This is the lower half of a drill press's belt cover. Datum: the column's axis, in the seam with the lid; x forward, y to the operator's right.

The lid's walls meet the seam in an outline of 378 x 140 mm, from x = -169.5 to 208.5; its rim stands 6.1 mm further out all round, and ends in a 0.6 mm lip that hangs 2.5 mm below the seam. The lid has two 100 mm hinges at y negative (x = -60 and 120) and a spring catch opposite at x = 30, 18 mm wide, biting 9 mm below the seam. Each hinge has 4 mm knuckles and takes four 3 mm rivets, 9 mm down the tray's wall, at 8 and 40 mm to each side of its middle. The head offers seats 22 mm down, with M5 threads at (-21, ±21) and (86, ±17), and its 50 mm neck comes up at x = 126.5. The motor's 17 mm shaft, at x = -101, swings 12 degrees each way about (-27, -38). A blade on the lid, 14 mm wide, passes down at x = 193 to a switch. Two cord clamps hang below on 3.9 mm screws at (46, -37) and (104, 45).

People lean on it. Earth it. 5,000 a year.

A shallow pan of this size, 5,000 times a year, is a drawing job: 0.6 mm DC01 with walls 22 mm high that lean 6 degrees, and a rim turned out 3.2 mm for the lid to land on.

Thin sheet held at four screws would flap at its long rear end. Three beads, pressed 3.8 mm up across the floor beside the screw seats, lead the load out to the walls.

The openings follow what passes through. The neck gets a 53 mm hole. The shaft gets a window with 12 mm round its axis at both ends of the swing. The blade gets a slot of 5 x 30 mm, long enough for it to swing in as the lid shuts, but too narrow for a finger. The rim is notched for the hinges, and the opposite wall has a slot for the catch.

The tray is powder coated, but stays bare round the four screws, which earth it to the head.

The model, in CadQuery:

```python
"""Belt tray. Its origin is on the column's axis, in the seam."""

from math import cos, radians, sin, tan
import cadquery as cq

SIDES = (-1, 1)
CLEAR = {3: 3.4, 4: 4.5, 5: 5.5, 6: 6.6, 8: 9, 10: 10.5, 12: 12.5}  # clearance holes
SPINDLE_X = 126.5
NECK_D = 50
PIVOT_X = -27
PIVOT_Y = -38
MOTOR_X = -101
MOTOR_SWING = 12  # degrees each way: back it takes up 13.5 of belt, forward it gives 18 of slack to shift it
COVER_REAR, COVER_FRONT, COVER_HALF, COVER_R = -169.5, 208.5, 70, 11
SEAM_Z = 515
TRAY_Z = 493
COVER_T, COVER_DRAFT, TRAY_RIM = 0.6, 6, 3.2
TRAY_SEATS = [(-21, 21), (86, 17)]
TRAY_SCREWS = [(x, s * y) for x, y in TRAY_SEATS for s in SIDES]
TRAY_SHAFT_ROOM = 12
BEAD_R, BEAD_H, BEAD_HALF, BEAD_OFFSET = 7, 3.8, 55, 15.5
BEADS_X = (TRAY_SEATS[0][0] - BEAD_OFFSET, TRAY_SEATS[0][0] + BEAD_OFFSET, TRAY_SEATS[1][0] - BEAD_OFFSET)
HINGES_X = (-60, 120)
HINGE_LENGTH = 100
HINGE_R = 2
HINGE_RIVETS, HINGE_RIVET_DROP, HINGE_RIVET_HOLE = (-40, -8, 8, 40), 9, 3.2
CATCH_X = sum(HINGES_X) / 2
CATCH_W = 18
CATCH_SLOT_H = (-14, -9)
LID_SWITCH_X = 193
STRIKER_SLOT = (5, 30)
CORD_CLAMPS = [(46, -37, 65), (104, 45, 15)]


def polar(radius, angle):
    return radius * cos(radians(angle)), radius * sin(radians(angle))


def cover_plan(z, inset):
    return (
        cq.Sketch()
        .push([((COVER_REAR + COVER_FRONT) / 2, 0)])
        .rect(COVER_FRONT - COVER_REAR - 2 * inset, 2 * (COVER_HALF - inset))
        .reset()
        .vertices()
        .fillet(COVER_R - inset)
        .moved(cq.Location((0, 0, z)))
    )


def cover_form(depth, inset):
    """One face of a drawn pan whose rim lies on z = 0: the outer at inset 0, the inner at one thickness."""
    rim, floor = COVER_T - inset, depth - inset
    flange = cq.Workplane("XY").placeSketch(cover_plan(-rim, -TRAY_RIM - inset)).extrude(2 + inset)
    pan = (
        cq.Workplane("XY")
        .placeSketch(*[cover_plan(-h, inset + h * tan(radians(COVER_DRAFT))) for h in (rim, floor)])
        .loft(ruled=True)
    )
    rim_corner = cq.selectors.BoxSelector(
        (COVER_REAR - 1, -COVER_HALF - 1, -rim - 0.1),
        (COVER_FRONT + 1, COVER_HALF + 1, -rim + 0.1),
        boundingbox=True,
    )
    return (
        flange.union(pan)
        .faces("<Z").edges().fillet(4 - inset)
        .edges(rim_corner).fillet(2.4 + inset)
    )


HINGE_WALL = cq.Plane(origin=(0, COVER_T - COVER_HALF, 0), xDir=(1, 0, 0), normal=(0, *polar(1, COVER_DRAFT)))
TRAY_HOLES = [(NECK_D + 3, SPINDLE_X, 0), *[(CLEAR[5], x, y) for x, y in TRAY_SCREWS], *[(CLEAR[4], x, y) for x, y, _ in CORD_CLAMPS]]
HINGE_RIVET_HOLES = [(x + along, HINGE_RIVET_DROP) for x in HINGES_X for along in HINGE_RIVETS]


def tray_form(inset):
    """Beads across the floor, beside the seats, lead the screws' load out to the walls"""
    floor, r = TRAY_Z - SEAM_Z, BEAD_R + inset
    form = cover_form(-floor, inset)
    a, b = polar(r, 45)
    for x in BEADS_X:
        bead = (
            cq.Workplane("XY", origin=(x, 0, floor + BEAD_H - BEAD_R))
            .moveTo(0, -BEAD_HALF - r)
            .threePointArc((a, -BEAD_HALF - b), (r, -BEAD_HALF))
            .lineTo(r, BEAD_HALF)
            .threePointArc((a, BEAD_HALF + b), (0, BEAD_HALF + r))
            .close()
            .revolve(360, (0, 0, 0), (0, 1, 0))
        )
        form = form.cut(bead)
    bead_edges = [e for wire in form.faces("<Z").val().innerWires() for e in wire.Edges()]
    return form.newObject(bead_edges).fillet(2.4 - inset)


def motor_at(swing):
    """The motor's shaft, swung about its pivot"""
    x, y = MOTOR_X - PIVOT_X, -PIVOT_Y
    c, s = polar(1, swing)
    return PIVOT_X + x * c - y * s, PIVOT_Y + x * s + y * c


def tray_windows():
    """The motor's shaft swings in one, and the lid's striker passes the other"""
    room, floor = TRAY_SHAFT_ROOM, TRAY_Z - SEAM_Z
    rear, low = (v - room for v in motor_at(MOTOR_SWING))
    nose, high = (v + room for v in motor_at(-MOTOR_SWING))
    shaft = (
        cq.Workplane("XY", origin=((rear + nose) / 2, (low + high) / 2, floor))
        .rect(nose - rear, high - low)
        .extrude(2)
        .edges("(<X and <Y) or (>X and >Y)").fillet(room)
        .edges("(>X and <Y) or (<X and >Y)").fillet(20)
    )
    striker = (
        cq.Workplane("XY", origin=(LID_SWITCH_X, 0, floor))
        .rect(*STRIKER_SLOT)
        .extrude(2)
        .edges("|Z").fillet(2)
    )
    return shaft, striker


def catch_slot():
    low, high = CATCH_SLOT_H
    return (
        cq.Workplane("XZ", origin=(CATCH_X, COVER_HALF + 1, (low + high) / 2))
        .rect(CATCH_W + 4, high - low)
        .extrude(5)
        .edges("|Y").fillet(1)
    )


def hinge_notch(x):
    floor = -2 * HINGE_R - 0.3
    return (
        cq.Workplane("XZ", origin=(x, 3 - COVER_HALF, (floor + 1) / 2))
        .rect(HINGE_LENGTH + 1, 1 - floor)
        .extrude(10)
        .edges("|Y and <Z").fillet(0.4)
    )


floor = TRAY_Z - SEAM_Z
tray = tray_form(0).cut(tray_form(COVER_T)).cut(catch_slot())
for x in HINGES_X:
    tray = tray.cut(hinge_notch(x))
tray = tray.cut(
    cq.Workplane(HINGE_WALL)
    .workplane(offset=1)
    .pushPoints(HINGE_RIVET_HOLES)
    .circle(HINGE_RIVET_HOLE / 2)
    .extrude(-3)
)
for window in tray_windows():
    tray = tray.cut(window)
for d, x, y in TRAY_HOLES:
    tray = tray.cut(cq.Workplane("XY", origin=(x, y, floor)).circle(d / 2).extrude(2))

result = tray
```
